- Carries a damp wiping pad under the rear of a round robot and spreads water over it. Slides on forward, off rearward, by hand.
- Datum: robot's centre on the floor, x right, y forward, z up, in mm.
- Cover above: flat at z 9.5, edge radius 167. Body: radius 175, hem at z 20.
- Studs at (±118, -97) and (±56, -138): neck 5 dia down to z 7.9, head 9 dia down to z 6.3.
- Catches, 4 square, at (±21.6, -149.2), down to z 7.3.
- Pad: 4 thick, to be pressed to 3. Straight edge at y -80 with a welt 296 long: bead 3.4 x 1.1 on a 0.8 web. Two hook patches, 56 x 14 x 0.6, hold its rear.
- Water drips at (104, -123), 1 to 5 ml/min.
- Magnet 6 x 3 at (101, -91), for a switch above.
- Pad drag: up to 9 N.
- 300,000 a year.

The holder is one ABS moulding: a 1.8 mm plate whose flat underside at z 3 presses the pad, with a rim up to z 19.5 that stiffens it. The straight edge has no rim, though, and the forks nearest to it stand 236 mm apart. At a friction of about 0.5, the 9 N of drag means that the pad pushes up with some 18 N. A 1.8 mm plate alone is too soft for that: the middle of this edge would rise by most of the 1 mm by which the pad is to be squeezed, so the pad would hardly be pressed there. The bridges at x 0, ±38 and ±74 therefore carry ribs up to z 9.3, which bear on the cover as the forks do. Between these supports, at most 44 mm apart, the plate gives less than 0.1 mm. The ribs are 1.4 mm wide, since bridges solid to that height would be 3.1 mm thick and cool slowly.

The cover is itself only a 2.5 mm plate there, with 1 mm of air above it, and would bow by some tenths of a millimetre. Its designer is asked for a ledge 0.9 mm high on its upper side, at y -80 from x -77 to 77, which backs it against the chassis. The middle of the edge then rises by about 0.3 mm: 0.2 up to the cover and 0.1 with it.

Four forks slide over the studs. Their 1.3 mm lips run between stud head and cover with 0.3 mm of play. Two sprung arms have barbs that sit in front of the catches and overlap them by 0.6 mm. Each is 1.7 mm thick and about 38 mm long from root to finger tab, so roughly 1.8 N at the tab moves it 6 mm and draws the barb back about 0.9 mm. The slots widen to the rear to allow this.

The pad's welt slides into a 1.2 mm slit beside a ramped rail, which nine bridges tie to the plate. Two shallow recesses take the hook patches, so they don't press through the cloth.

Water falls into a trough that leads it to the middle. A second trough spreads it to four 1.5 mm holes at x ±30 and ±90. A raised cup holds the magnet.

The part in CadQuery (millimetres):

```python
"""Pad holder."""

import math
import cadquery as cq

SIDES = (1, -1)  # right, left
DRAFT = 0.6
SMALL_BLEND = 0.8
SHUT_OFF = 3.5  # draft of the edges along which the halves of a mould shut on each other
BODY_R = 175
HEM_Z = 20
PAD_FRONT = -80
BELLY_Z = 9.5
SENSE_MAGNET = (6, 3)
MOP_MAGNET = (101, -91)
NOZZLE = (104, -123)
STUDS = [(118, -97), (56, -138)]
STUD_NECK = 1.6
CATCH = (21.6, -149.2)
HOLDER_Z = (3, 4.8)
TROUGH_X = 106
SPOUTS = [(30, -115.8), (90, -115.8)]
WELT, RAIL_X, RAIL_TOP, BRIDGES = (0.8, 3.4, 1.1), 148, 6.1, (0, 38, 74, 104, 143)  # the pad's welt: web, width and height of its bead
VELCRO, VELCRO_SIZE = [(s * 97, -124.5, s * 38) for s in SIDES], (56, 14, 0.6)


def level(z):
    """A horizontal workplane at height z."""
    return cq.Workplane("XY", origin=(0, 0, z))


def rect(z, x0, x1, y0, y1, r=0):
    """A rectangle at height z, with corner radius r."""
    outline = level(z).center((x0 + x1) / 2, (y0 + y1) / 2).rect(x1 - x0 - 2 * r, y1 - y0 - 2 * r)
    return outline.offset2D(r) if r else outline


def pairs(places):
    return [(s * x, y) for s in SIDES for x, y in places]


WELT_Y = PAD_FRONT - WELT[0] / 2

foot, plate = HOLDER_Z
slot, room, rim_r = WELT[0] / 2 + 0.2, WELT[1] / 2 + 0.3, BODY_R - 1.6
front, bridges = WELT_Y - room - 0.4, sorted({s * x for s in SIDES for x in BRIDGES})
studs, (peg_x, peg_y), neck = pairs(STUDS), CATCH, BELLY_Z - STUD_NECK + 0.1

rim_height = HEM_Z - 0.5 - foot
holder = (
    level(foot).circle(rim_r).extrude(rim_height, taper=1)
    .intersect(rect(foot, -190, 190, -190, front).extrude(rim_height, taper=1))
)
holder = holder.cut(
    level(HEM_Z).circle(rim_r - 2.1).extrude(plate - HEM_Z, taper=DRAFT)
    .faces("<Z").edges().fillet(SMALL_BLEND)
)

# A groove for the pad's welt: a slit between the plate and a ramped rail, which bridges tie together
rail = [(slot, foot), (room, foot), (room + 3, plate), (room + 3, RAIL_TOP), (room + 1.4, RAIL_TOP), (room, plate), (slot, plate)]
bridge_places = [(x, WELT_Y) for x in bridges]
rib_places = [(x, WELT_Y) for x in bridges if abs(x) < 100]
holder = (
    holder
    .union(cq.Workplane("YZ").polyline([(WELT_Y + d, z) for d, z in rail]).close().extrude(RAIL_X, both=True))
    .union(rect(foot, -RAIL_X, RAIL_X, front - 1, WELT_Y - slot).extrude(plate - foot))
    .union(level(plate).pushPoints(bridge_places).rect(6, 2 * room + 3.2).extrude(RAIL_TOP + 1.5 - plate))
    # ribs that bear on the cover, so that the pad doesn't bow the edge up
    .union(
        level(RAIL_TOP + 1.5).pushPoints(rib_places).rect(1.4, 2 * room + 2.4)
        .extrude(BELLY_Z - 0.2 - RAIL_TOP - 1.5, taper=DRAFT)
    )
    .cut(
        level(foot).pushPoints(bridge_places).rect(6.8, 2 * room + 0.4)
        .extrude(RAIL_TOP + 0.1 - foot, taper=SHUT_OFF)
    )
)
for x, y, turn in VELCRO:
    holder = holder.cut(
        level(foot).center(x, y).slot2D(VELCRO_SIZE[0] + 0.6, VELCRO_SIZE[1] + 0.6, turn)
        .extrude(VELCRO_SIZE[2], taper=3)
    )
holder = (
    holder
    .union(level(plate).center(*MOP_MAGNET).circle(SENSE_MAGNET[0] / 2 + 1.4).extrude(SENSE_MAGNET[1], taper=1))
    .cut(
        level(plate + SENSE_MAGNET[1]).center(*MOP_MAGNET).circle((SENSE_MAGNET[0] + 0.15) / 2)
        .extrude(-SENSE_MAGNET[1], taper=DRAFT)
    )
)

# Forks that slide over the four studs; a trough leads the water to the middle, a second to four holes over the pad
holder = holder.union(
    level(plate).pushPoints([(x, y - 1.25) for x, y in studs]).rect(14, 12.5)
    .extrude(BELLY_Z - 0.2 - plate, taper=DRAFT)
).cut(
    level(foot).pushPoints([(x, y + 0.4) for x, y in studs]).rect(10.6, 11.8)
    .extrude(neck - foot, taper=SHUT_OFF)
)
lean = math.asin((2.6 - 3.2) / 9)  # of the fork's flaring sides
across, along = math.cos(lean), math.sin(lean)
fork = (
    level(neck)
    .moveTo(-2.6 * across, 2.6 * along)
    .threePointArc((0, -2.6), (2.6 * across, 2.6 * along))
    .lineTo(3.2 * across, 9 + 3.2 * along)
    .threePointArc((0, 12.2), (-3.2 * across, 9 + 3.2 * along))
    .close()
    .extrude(BELLY_Z - neck)
)
for x, y in studs:
    holder = holder.cut(fork.translate((x, y, 0)))

feed, spread = NOZZLE[1], SPOUTS[0][1]
depth = RAIL_TOP - plate
banks = (
    rect(plate, -4.4, TROUGH_X + 2.5, feed - 4.3, spread + 3, 3).extrude(depth, taper=1)
    .union(rect(plate, -TROUGH_X - 2.5, TROUGH_X + 2.5, spread - 4.3, spread + 4.3, 3).extrude(depth, taper=1))
)
troughs = (
    rect(RAIL_TOP, -3, TROUGH_X + 1.1, feed - 2.9, feed + 2.9, 1.6).extrude(-depth, taper=1)
    .union(rect(RAIL_TOP, -TROUGH_X - 1.1, TROUGH_X + 1.1, spread - 2.9, spread + 2.9, 1.6).extrude(-depth, taper=1))
    .union(rect(RAIL_TOP, -3, 3, feed, spread).extrude(-depth, taper=1))
)
holder = (
    holder.union(banks).cut(troughs)
    .cut(level(foot).pushPoints(pairs(SPOUTS)).circle(0.75).extrude(plate - foot))
)

# Two release clips, squeezed together at the back, where their slots widen to let them swing
face = peg_x - 2.2
clip_slot = (
    level(HEM_Z)
    .polyline([(face - 4.5, -134), (face + 4, -134), (face + 4, -180), (face - 9, -180)]).close()
    .extrude(foot - HEM_Z, taper=DRAFT)
    .union(rect(HEM_Z, face - 3, face + 12, -180, -166).extrude(foot - HEM_Z, taper=DRAFT))
)
clip_top = BELLY_Z - 0.4
catch = [(face - 1, peg_y + 14), (face + 0.8, peg_y + 3.2), (face + 0.8, peg_y + 2.1), (face - 1, peg_y + 2.1)]
clip = (
    rect(foot, face - 1.7, face, -176, -131).extrude(clip_top - foot, taper=DRAFT)
    .union(level(foot).polyline(catch).close().extrude(clip_top - foot, taper=DRAFT))
    .union(rect(clip_top, face - 1.6, face - 0.1, -175.9, -169).extrude(17 - clip_top, taper=DRAFT))
)
holder = (
    holder
    .cut(clip_slot).cut(clip_slot.mirror("YZ"))
    .union(clip).union(clip.mirror("YZ"))
)

result = holder
```
